An upright shaft in a clockwork toy is driven at about 1,350 rpm, with 0.8 N·mm, by a crown wheel of 20 teeth and module 0.5. This part sits on the shaft between two fixed steel faces 3.8 mm apart, and also keeps the shaft from lifting out. From the lower face, the crown's teeth mesh at heights of 1.5 to 2.1 mm, and their tips come within 1.75 mm of the shaft's axis. The shaft has a 1.6 mm knurled seat below a 2.0 mm shoulder, and a 1.2 mm pivot that has to pass through first. Starting 1.2 mm behind the axis, the upper face curls down to 3.6 mm above the lower one. 50,000 pieces a year.

Twenty crown teeth against eight leaves step the speed up 2.5 times. I turn and drill the blank from C360 brass in one holding, so the bore is true to the outside, and hob the leaves; brass cuts fast and runs well against steel.

The overall length is 3.5 mm, which leaves 0.3 mm of float between the faces. The ends would rub there, and full-width teeth would hit the curled edge above. So each end has a boss of 2.8 mm diameter and 0.4 mm height. It rubs at a small radius, and with the float taken up the teeth still clear the curl by 0.2 mm.

The leaves are 2.7 mm long, longer than the crown's mesh, so float doesn't matter to it. They are 5.3 mm over the tips, with a profile shift of +0.4 to thicken the roots. The bore is 1.55 mm: the pivot passes freely, and the knurled seat presses in until the shoulder stops it.

CAD program (OpenSCAD, mm):

```openscad
/* Output pinion. */

$fn = 96;
eps = 0.01;

PRESSURE_ANGLE = 20;
CROWN_MODULE = 0.5;
OUTPUT_SHIFT = 0.4;
OUTPUT_TEETH = 8;
OUTPUT_D = 5.3;
PINION_BACKLASH = 0.04;
LEAD = 0.2;  // chamfers on turned ends
FRAME_T = 0.6;
FRAME_TOP = 26.0;
STEP_TOP = 21.6;
OUTPUT_BORE = 1.55;
OUTPUT_BOSS_D = 2.8;
OUTPUT_BOSS_L = 0.4;
OUTPUT_FLOAT = 0.3;
OUTPUT_L = FRAME_TOP - FRAME_T - STEP_TOP - OUTPUT_FLOAT;
ARC_STEPS = 12;

function polar(r, angle) = r * [cos(angle), sin(angle)];

// involute function, in degrees
function inv(angle) = tan(angle) * 180 / PI - angle;

// points on the arc from a through b to c, less than half a turn
function arc(a, b, c) =
    let (u = b - a, v = c - a,
         o = a + [v.y * (u * u) - u.y * (v * v), u.x * (v * v) - v.x * (u * u)] / (2 * cross(u, v)),
         p = a - o, q = c - o,
         start = atan2(p.y, p.x),
         sweep = atan2(cross(p, q), p * q))
    [for (i = [0 : ARC_STEPS]) o + polar(norm(p), start + sweep * i / ARC_STEPS)];

// points up one involute flank, radial below the base circle; the tooth's middle is on +x
function flank(m, teeth, shift, backlash, tip_r, root_r) =
    let (pitch_r = m * teeth / 2,
         base_r = pitch_r * cos(PRESSURE_ANGLE),
         at_base = (m * (PI / 2 + 2 * shift * tan(PRESSURE_ANGLE)) - backlash) / 2 / pitch_r * 180 / PI
                   + inv(PRESSURE_ANGLE),
         radii = [base_r, base_r + 0.45 * (tip_r - base_r), tip_r],
         points = [for (r = radii) polar(r, at_base - inv(acos(min(1, base_r / r))))])
    concat([polar(root_r, at_base)], arc(points[0], points[1], points[2]));

// A toothed outline with one tooth on +x.
module gear(teeth, side) {
    pitch = 360 / teeth;
    last = len(side) - 1;
    root_r = norm(side[0]);
    root_angle = atan2(side[0].y, side[0].x);
    tooth = concat(
        [for (p = side) [p.x, -p.y]],
        [[norm(side[last]), 0]],
        [for (i = [last : -1 : 0]) side[i]],
        [for (i = [1 : ARC_STEPS - 1])
            polar(root_r, root_angle + (pitch - 2 * root_angle) * i / ARC_STEPS)]
    );
    polygon([for (k = [0 : teeth - 1], p = tooth)
        polar(norm(p), atan2(p.y, p.x) + k * pitch)]);
}

module pinion_outline(m, teeth, shift, d) {
    gear(teeth, flank(m, teeth, shift, PINION_BACKLASH, d / 2, m * (teeth / 2 + shift - 1.25)));
}

// A turned piece, from (diameter, z) points.
module turned(points) {
    rotate_extrude()
        polygon([for (p = points) [p[0] / 2, p[1]]]);
}

// A boss at each end keeps the teeth off the frame.
low = OUTPUT_BOSS_L;
high = OUTPUT_L - OUTPUT_BOSS_L;
output_profile = [
    [OUTPUT_BORE, 0], [OUTPUT_BOSS_D, 0], [OUTPUT_BOSS_D, low],
    [OUTPUT_D, low], [OUTPUT_D, high], [OUTPUT_BOSS_D, high],
    [OUTPUT_BOSS_D, OUTPUT_L], [OUTPUT_BORE + LEAD / 2, OUTPUT_L],
    [OUTPUT_BORE, OUTPUT_L - LEAD / 4]
];

intersection() {
    turned(output_profile);
    translate([0, 0, -eps])
        linear_extrude(OUTPUT_L + 2 * eps)
            pinion_outline(CROWN_MODULE, OUTPUT_TEETH, OUTPUT_SHIFT, OUTPUT_D + 0.01);
}
```
